The head of our animatronic figure nods in a fork on top of the neck bearing. Design the fork's right side plate; the left one carries the nod motor. They stand 64 mm apart inside.

Datum is where the neck axis meets the top of the fork's 8 mm base; measure forward and up along the neck. The 12 mm nod pin is at (88, 302). A 10 mm stop bar is welded across at (80, 250), and 5 mm cross struts at (−46, 73) and (46, 123). An M4 screw at (80, 279) keeps the pin from turning. Two cables need tying to the plate.

The motor's 42 mm crank turns between the plates at (2, 170), and a technician must reach it and the motor's screws from the right. A push on the snout twists the fork about the neck axis with 39.5 N m. 40 a year.

The twist sets the load. With the plates 67 mm apart between middles, 39.5 N m becomes 590 N on each, one forward and one back, acting at the nod pin.

Access wants the opposite of strength: the crank sits right behind where a full plate would be. So I cut the back edge away in a 32 mm radius hollow beside the crank and leave a band 36 mm wide in front of it. The pin is 159 mm above the middle of that band, which therefore takes 94 N m. In 3 mm plate that is 143 MPa, comfortable for S355.

Laser cutting gives the outline and all holes at once; only the pin hole is cut at 11.5 mm and reamed to its 12 mm after welding, so that it lines up with its partner. The foot is 60 mm wide for the weld to the base. A lobe reaches back to the rear strut, and there are 4.5 mm holes for the pin's screw and two cable ties.

The model, in build123d:

```python
"""Right cheek. Open at the back, so that a driver reaches the nod crank and the screws of its motor and switch.

Drawn in the whole figure's axes, x forward and y up, in which the neck leans 25 degrees forward; the brief's datum lies at (222.5, 1241.7).
The inside face is z = 0."""

import cmath
import math
from types import SimpleNamespace
from build123d import *

Y = Vector(0, 1, 0)
NECK_ROOT, NECK_TILT = (246, 1292), 65  # a point on the neck axis, and the axis's angle from level
NOD = (430, 1478)  # the nod pin
TAIL_PIVOT = (-420, 905)  # the tail's pivot, upright
NECK_FRAME = Plane(Location((NECK_ROOT[0], 0, NECK_ROOT[1]), (0, 90 - NECK_TILT, 0)))
PLATE = 3
THICK_PLATE = 8
WIRE = 5
WELD_GAP = 0.2
PIN = 12
FORK = 32
DECK = -97  # along the neck from its root
NECK_RINGS, NECK_STRUT_AT = [(18, -1), (68, 1)], 46  # a strut's place along the neck, behind or before the axis; its ring lies under it
MOTOR_BOX_L = 58  # gearbox length
MOTOR_END = 18  # from the shaft to the gearbox's far end
MOTOR_BOSS = 13  # diameter of the bush round the shaft
MOTOR_HX = 48  # fixing holes, along the gearbox
MOTOR_HY = 30  # fixing holes, across
ROD_END_B = 9  # ball width
SWITCH_T = 6.4  # case thickness
SWITCH_PITCH = 9.5  # between the mounting holes
TIE_T = 1.2
TIE_HEAD_L = 6.4
TIE_HEAD_H = 4.6
TIE_HOLE, TIE_EYE_T = 4.4, 1.8
MOTOR_SCREWS = [(MOTOR_END - MOTOR_BOX_L / 2 + x * MOTOR_HX / 2, y * MOTOR_HY / 2) for x in (-1, 1) for y in (-1, 1)]
MOTOR_HOLE, MOTOR_SCREW_HOLE, MOTOR_SCREW_HEAD = MOTOR_BOSS + 1, 5, 9
THROW = 14
CRANK_GAP = 4.2
CRANK_HEIGHT = 15.5
WASHER = 1.6
SWITCH_AT = (27.4, 6.3)  # its holes from the shaft, its middle from its roller
BALL_Z = CRANK_GAP + CRANK_HEIGHT + 2 * WASHER  # above the motor's face; two washers keep the rod clear of the crank
LEVER_Z = BALL_Z + ROD_END_B + WASHER
STOP_BAR, STOP_BAR_RADIUS, STOP_BAR_ANGLE = 10, 52, 236  # across the fork, for the nod


def drive(face, pivot, lever, lever_angle, rod, crank_side, motor_angle):
    """A crank and rocker at mid stroke, laid out on the motor's mounting face. The rod stands square to the lever."""
    pivot, rod_angle = complex(*pivot), lever_angle + math.copysign(90, rod)
    tip = pivot + cmath.rect(lever, math.radians(lever_angle))
    shaft = tip + cmath.rect(abs(rod), math.radians(rod_angle))
    crank_angle = rod_angle + 180 + crank_side * math.degrees(math.acos(THROW / 2 / abs(rod)))
    pin = shaft + cmath.rect(THROW, math.radians(crank_angle))
    flat = lambda p, angle, z=0: Location((p.real, p.imag, z), (0, 0, angle))
    switch = flat(shaft, crank_angle) * Location((*SWITCH_AT, PLATE), (0, 0, 90))
    return SimpleNamespace(
        face=face, pivot=(pivot.real, pivot.imag), tip=(tip.real, tip.imag), angle=lever_angle, length=abs(rod), swing=round(math.degrees(math.asin(THROW / lever))), gain=lever / THROW,
        motor_on_face=flat(shaft, motor_angle), switch_on_face=switch, motor=face * flat(shaft, motor_angle),
        switch=face * switch * Pos(0, 0, SWITCH_T) * Rot(0, 180, 0), crank=face * flat(shaft, crank_angle),
        crank_pin=face * flat(pin, crank_angle), lever_pin=face * flat(tip, lever_angle), rod=face * flat(pin, math.degrees(cmath.phase(tip - pin)), BALL_Z + ROD_END_B / 2))


def side_face(y):
    return Plane.XZ.offset(-y)


TAIL_DRIVE = drive(Plane((0, 0, TAIL_PIVOT[1] + FORK + PLATE), x_dir=(1, 0, 0), z_dir=(0, 0, -1)), (TAIL_PIVOT[0], 0), 101, 80, -120, -1, 180)
STOP_BAR_AT = Vector(NOD[0], 0, NOD[1]) + Vector(STOP_BAR_RADIUS, 0, 0).rotate(Axis.Y, -STOP_BAR_ANGLE)
FLAG = 24  # a flag, welded to the pins of nod and tail and screwed to the fork, keeps them from turning
FLAGS = [side_face(-FORK - PLATE) * Location(NOD, 225), Pos(TAIL_PIVOT[0], 0, TAIL_DRIVE.face.origin.Z)]
SINGLE = 4.6
PAIR = 9.2


def tie(screw, normal, toward, bundle, wall=PLATE, cramped=False):
    """A cable tie on a plate; its loop lies to one side of its screw, and its cables run along y. Where it is cramped, the nut lies behind the plate."""
    seat = Plane(screw, x_dir=Vector(toward).normalized(), z_dir=normal).location
    on_eye, behind = seat * Pos(0, 0, TIE_EYE_T), seat * Location((0, 0, -wall), (180, 0, 0))
    head, lock = (on_eye, behind) if cramped else (behind, on_eye)
    return SimpleNamespace(seat=seat, head=head, nut=lock, cramped=cramped, loop=seat * Pos(bundle / 2 + TIE_HEAD_H + TIE_HOLE, 0, (bundle + TIE_T + TIE_HEAD_L) / 2))


def on_fork(u, y, s):
    return NECK_FRAME.from_local_coords((u, y, s))


CHEEK_TIE = tie(on_fork(66, -FORK, 150), Y, (-2, 0, 2.3), SINGLE)
FORK_TIE = tie(on_fork(0, -FORK, -25), Y, (-3, 0, 4), PAIR, cramped=True)


def belt(*circles):
    """An outline that runs anticlockwise round circles (x, y, radius); a negative radius is a hollow corner, 0 a sharp one."""
    runs = []
    for (ax, ay, ar), (bx, by, br) in zip(circles, circles[1:] + circles[:1]):
        span = complex(bx - ax, by - ay)
        out = cmath.rect(1, cmath.phase(span) - math.acos((ar - br) / abs(span)))
        runs.append(Edge.make_line((ax + ar * out.real, ay + ar * out.imag), (bx + br * out.real, by + br * out.imag)))
    arcs = [Edge.make_tangent_arc(a @ 1, a % 1, b @ 0) for a, b in zip(runs, runs[1:] + runs[:1]) if (a @ 1 - b @ 0).length > 1e-6]
    return Face(Wire(runs + arcs))


def plate(outline, thickness, holes=(), windows=(), drive=None):
    """A laser-cut plate on z = 0. Holes: x, y, diameter. drive: the one that is screwed to it."""
    with BuildPart() as blank:
        with BuildSketch():
            add(outline)
            for window in windows:
                add(window, mode=Mode.SUBTRACT)
            for x, y, diameter in holes:
                with Locations((x, y)):
                    Circle(diameter / 2, mode=Mode.SUBTRACT)
        extrude(amount=thickness)
        if drive:
            with Locations(drive.motor_on_face * Pos(0, 0, thickness)):
                Hole(MOTOR_HOLE / 2)
                with Locations(*MOTOR_SCREWS):
                    CounterSinkHole(MOTOR_SCREW_HOLE / 2, MOTOR_SCREW_HEAD / 2, counter_sink_angle=90)
            with Locations(*((x, y, thickness) for x, y, _ in switch_holes(drive))):
                Hole(1)  # tapped M2
    return blank.part


def spot(place, x, y, size):
    at = (place * Pos(x, y)).position
    return at.X, at.Y, size


def switch_holes(d):
    return [spot(d.switch_on_face, x * SWITCH_PITCH / 2, 0, 2) for x in (-1, 1)]


def tie_holes(face, *ties):
    return [(*tuple(face.to_local_coords(one.seat.position))[:2], 4.5) for one in ties]


def flag_hole(face, flag):
    return *tuple(face.to_local_coords((flag * Pos(FLAG, 0)).position))[:2], 4.5


def on_neck(u, s, size):
    """A point across and along the neck, as seen from the side."""
    at = NECK_FRAME.from_local_coords((u, 0, s))
    return at.X, at.Z, size


FORK_FOOT = DECK + LEVER_Z + THICK_PLATE
NECK_STRUTS = [on_neck(side * NECK_STRUT_AT, along, WIRE + 0.2) for along, side in NECK_RINGS]
STOP_BAR_HOLE = (STOP_BAR_AT.X, STOP_BAR_AT.Z, STOP_BAR + WELD_GAP)

outline = belt(on_neck(-30, FORK_FOOT, 0), on_neck(30, FORK_FOOT, 0), (*NOD, 20), on_neck(0, 100, -32), on_neck(-NECK_STRUT_AT, NECK_RINGS[0][0], 12))

result = plate(outline, PLATE, [(*NOD, PIN), STOP_BAR_HOLE, *NECK_STRUTS, flag_hole(Plane.XZ, FLAGS[0]), *tie_holes(Plane.XZ, CHEEK_TIE, FORK_TIE)])
```
